Inside a robot's forearm four cables twist by a full turn each way. The cast bore is rough, so they need a smooth way through it that turns with the arm.

- Datum: the flange face of a plastic sleeve, z = 0. A spigot of 35.6 mm stands 12 mm out of it.
- At the far end a rubber bush begins at z = 518.5 and holds the cables within a circle of 22 mm.
- The iron bore is 80 mm wide to z = 424 and narrows to 50 mm at z = 487. A foam ring in the neck, from z = 499 to 509, can grip an outside of about 40 mm.
- The cables lie slack within a circle of 31 mm.
- Temperature runs from −20 to 80 °C. Nothing may jam, and no gap may open that could nip a cable.
- 300 a year.

Cables that rub want a slippery wall, so I use acetal tube: 40 mm outside, 36 inside. The bore slips over the spigot with 0.4 mm of play and leaves 2.5 mm round the cables. The outside passes the 50 mm neck and suits the foam ring.

Length is the real question, because acetal moves about 100 millionths per degree more than iron. At 514.5 mm the liner grows 514.5 × 0.0001 × 60 = 3.1 mm on it at 80 °C, and 4 mm are free before the bush. At −20 °C it shrinks by 2 mm and still covers 10 of the spigot's 12, so no gap opens there. At the bush a gap of 4 to 6 mm remains, but the bush holds the cables well away from it.

It needs no holes or shoulders: spigot and ring hold it. So it is simply sawn from tube.

The part in FreeCAD (millimetres):

```python
"""Cable liner. Here z counts from the robot's elbow axis: the sleeve's flange face, z = 0 in the brief, lies at z = 298."""

import FreeCAD as App
import Part
from FreeCAD import Vector

ELBOW_FRONT = 228
TUBE_END = 819
REDUCER_4_FACE = 54
HUB_WEB = 12
HUB_FLOOR_4 = ELBOW_FRONT + REDUCER_4_FACE
GUARD_COLLAR = (60, 4)
BUSH_LIP = 2.5
LINER_ROOM = 4
LINER_D, LINER_WALL, LINER_START, LINER_END = 40, 2, HUB_FLOOR_4 + HUB_WEB + GUARD_COLLAR[1], TUBE_END - BUSH_LIP - LINER_ROOM


def ring(inner, outer, z0, z1):
    base = Vector(0, 0, z0)
    return Part.makeCylinder(outer / 2, z1 - z0, base).cut(Part.makeCylinder(inner / 2, z1 - z0, base))


result = ring(LINER_D - 2 * LINER_WALL, LINER_D, LINER_START, LINER_END)
Part.show(result)
```
